A welding cart is pushed by a horizontal grip, 54 mm deep and 26 mm high, that runs between two upright steel posts; this part holds one end of it, and 400 are needed a year. The post is 40 mm square with 4 mm corner radii and ends 12 mm above the grip's middle. Measured from the post's rear face, the grip's middle lies 37 mm out, and its end has two M6 threads at 21 and 53 mm, level with the middle; that end lies 10 mm in from the post's outer side, which nothing may overhang. A person may lean on one end with 500 N, and hands slide over the part.

The load acts in one upright plane, so a flat plate set on edge is enough. I cut it by laser from 6 mm S235, which welds directly to the post. It fills the space from 4 to 10 mm inside the post's outer side, so it starts where the corner radius ends and the weld has flat steel behind it.

The back edge is 24 mm high, because the post ends 12 mm above the grip's middle. There 500 N at 37 mm gives 18.5 N m on a section modulus of 6 × 24² / 6 = 576 mm³, or 32 MPa.

Two 6.6 mm holes, 32 mm apart, take the grip's screws. The plate widens slightly toward the free end, reaches 1 mm past the grip and has 12 mm corner radii. Tumbling takes the laser's burr off, since hands touch it.

CAD program (FreeCAD, mm):

```python
"""Grip lug, lying flat: the origin is on the grip's middle, the post's rear face is at x = -37, and y stands upright on the cart."""

import math
import FreeCAD as App
import Part
from FreeCAD import Vector

CLEAR = {2: 2.4, 2.5: 2.9, 3: 3.4, 4: 4.5, 5: 5.5, 6: 6.6, 8: 9, 10: 11}
PLATE_T = 6  # grip lugs
GRIP_W = 54
GRIP_H = 26
GRIP_GAP = 10
GRIP_PORTS = 32


def ring(pcd, angles, z=0):
    """Points on a bolt circle: a count, or their angles."""
    angles = [360 * k / angles for k in range(angles)] if isinstance(angles, int) else angles
    return [Vector(pcd / 2 * math.cos(math.radians(a)), pcd / 2 * math.sin(math.radians(a)), z) for a in angles]


back, half = -GRIP_W / 2 - GRIP_GAP, GRIP_H / 2 - 1
front = GRIP_W / 2 + 1

corners = [
    Vector(back, -half, 0),
    Vector(front, -half - 3, 0),
    Vector(front, half + 3, 0),
    Vector(back, half, 0),
]
piece = Part.Face(Part.makePolygon(corners + corners[:1])).extrude(Vector(0, 0, PLATE_T))

# The two upright edges at the front
upright = [
    e for e in piece.Edges
    if abs(e.CenterOfMass.x - front) < 0.01 and abs(e.CenterOfMass.z - PLATE_T / 2) < 0.01
]
piece = piece.makeFillet(12, upright)

for p in ring(GRIP_PORTS, 2, -1):
    piece = piece.cut(Part.makeCylinder(CLEAR[6] / 2, PLATE_T + 2, p))

result = piece
Part.show(result)
```
